Three legs hold a floor-standing vegetable peeler, each screwed to its round drum. Heights count from the drum's lower edge, x outward from its surface.
- Drum: radius 160 mm, 1 mm sheet, with 6.6 mm holes at 16 and 55 mm. M6 x 12 screws come through from inside the drum.
- They thread into a steel bar, 10 x 5 x 61 mm, that the leg must hold behind the holes, from 5 to 66 mm high, while nobody can reach it.
- Foot: rubber pad, 38 mm across, with an M8 stud at x = 35 mm, screwed in from below. It takes a brass insert, 9 mm across without its knurl and 12 mm long, melted in.
- Worst load: the whole machine and its batch set down on one foot, 250 N.
- Wet floor, salt, detergent, kicks. No sharp corners.
- 6,000 a year.

At 6,000 a year a mould pays, and one moulding can hold bar, insert and seat. Glass-filled nylon PA6-GF30 is stiff, cannot rust and lets the insert be melted in.

The leg is a hollow wedge, 49 mm out, 44 mm wide and 69 mm high, with rounds of 6 mm or more on its outer corners. Its lower rim would be square where hands may grip to lift the machine, so the outer edge there has a 1 mm round. The mould parts at the top of that round. It is low at the nose and tall at the drum, where the load needs it: 250 N x 35 mm over screws 39 mm apart pulls about 225 N on one screw.

Walls are about 3 mm, ribs 1.8 mm. The core pulls out downward, so everything inside has draft. Two lipped ribs form a slot, 11 mm wide at its mouth and 9.85 mm at its top. The bar is pushed up to the roof, 66 mm high, where its holes meet the leg's and the slot grips its top 9 mm. With a mouth of 11.2 mm the slot would still be 10.05 mm wide there, and the 10 mm bar could slide down again. The same ribs tie the 15 mm boss of the foot to the back wall. A slide forms the 160 mm seat and both screw holes.

The model, in CadQuery:

```python
"""Leg."""

from math import asin, hypot, radians, tan
import cadquery as cq

SHELL_R = 160
M6_HOLE = 6.6
LEG_SCREWS = (16, 55)
LEG_L, LEG_W, LEG_H, LEG_TOP, LEG_NOSE, LEG_ROUND = 49, 44, 69, 19, 21, 6
RIM_ROUND = 1  # on the lower outer edge, where hands may grip
LEG_WALL = 3
LEG_RIB = 1.8
NUT_CHANNEL = 11  # at the mouth; it narrows to 9.85 at the roof, and grips the bar there
LEG_BOSS = 15
INSERT_D = 9
STRIP_LIP_X = 9
LEG_DRAFT = 0.6
FOOT_X = 35


def leg_block(inset):
    """The leg's wedge, so far under its skin."""
    slope = asin((LEG_L - LEG_TOP) / hypot(LEG_L - LEG_TOP, LEG_H - LEG_NOSE))
    nose, top = inset * tan(slope / 2), inset * tan(radians(45) - slope / 2)
    half, height = LEG_W / 2 - inset, LEG_H + 1
    half_top = half - height / tan(radians(89))
    section = (
        cq.Workplane("YZ", origin=(-LEG_L - 1, 0, 0))
        .polyline([(-half, 0), (half, 0), (half_top, height), (-half_top, height)])
        .close()
        .extrude(2 * (LEG_L + 1))
    )
    return (
        cq.Workplane("XZ", origin=(0, LEG_W, 0))
        .polyline([(-10, 0), (LEG_L - inset, 0), (LEG_L - inset - 0.4, LEG_NOSE - nose), (LEG_TOP - top, LEG_H - inset), (-10, LEG_H - inset)])
        .close()
        .extrude(2 * LEG_W)
        .edges("|Y")
        .filter(lambda e: e.Center().x > 0 and e.Center().z > 1)
        .fillet(2 * LEG_ROUND - inset)
        .intersect(section)
        .edges()
        .filter(lambda e: abs(e.Center().y) > 1 and e.Center().x > -9 and e.Center().z > 1)
        .fillet(LEG_ROUND - inset)
    )


LEG_BACK = cq.Plane(origin=(LEG_WALL - 0.4, 0, 0), xDir=(0, 1, 0), normal=(1, 0, -tan(radians(LEG_DRAFT))))  # the inside of its back wall


def drafted_rib(x, y, length, width):
    """A rib with sharp corners that widens upwards by half a degree a side."""
    growth = 2 * LEG_H * tan(radians(0.5))
    return (
        cq.Workplane("XY", origin=(x, y, 0))
        .rect(length, width)
        .workplane(offset=LEG_H)
        .rect(length + growth, width + growth)
        .loft(ruled=True)
    )


def leg_hollow():
    block = leg_block(LEG_WALL)
    front = cq.Workplane(LEG_BACK).rect(4 * LEG_H, 4 * LEG_H).extrude(2 * LEG_H)
    # two lipped ribs make a slot for the steel bar, and tie the foot's boss to the back
    rib = drafted_rib((FOOT_X - 1) / 2, (NUT_CHANNEL + LEG_RIB) / 2, FOOT_X - 1, LEG_RIB)
    lip = drafted_rib(STRIP_LIP_X + LEG_RIB / 2, NUT_CHANNEL / 2, LEG_RIB, LEG_RIB + 1)
    ribs = rib.union(lip).mirror("XZ", union=True)
    foot = cq.Vector(FOOT_X, 0, 0)
    boss = cq.Workplane(obj=cq.Solid.makeCone(LEG_BOSS / 2, LEG_BOSS / 2 + 1, LEG_H, foot))
    insert = cq.Workplane(obj=cq.Solid.makeCone(INSERT_D / 2 + 0.02, INSERT_D / 2 - 0.62, LEG_H, foot))
    return block.intersect(front).cut(ribs).cut(boss).union(insert.intersect(block))


shell = cq.Workplane("XY", origin=(-SHELL_R, 0, -LEG_H)).circle(SHELL_R).extrude(3 * LEG_H)
screws = (
    cq.Workplane("YZ", origin=(-1.5 * LEG_WALL, 0, 0))
    .pushPoints([(0, z) for z in LEG_SCREWS])
    .circle(M6_HOLE / 2)
    .extrude(3 * LEG_WALL)
)
leg = leg_block(0).faces("<Z").edges().fillet(RIM_ROUND).cut(shell).cut(leg_hollow()).cut(screws)

result = leg
```
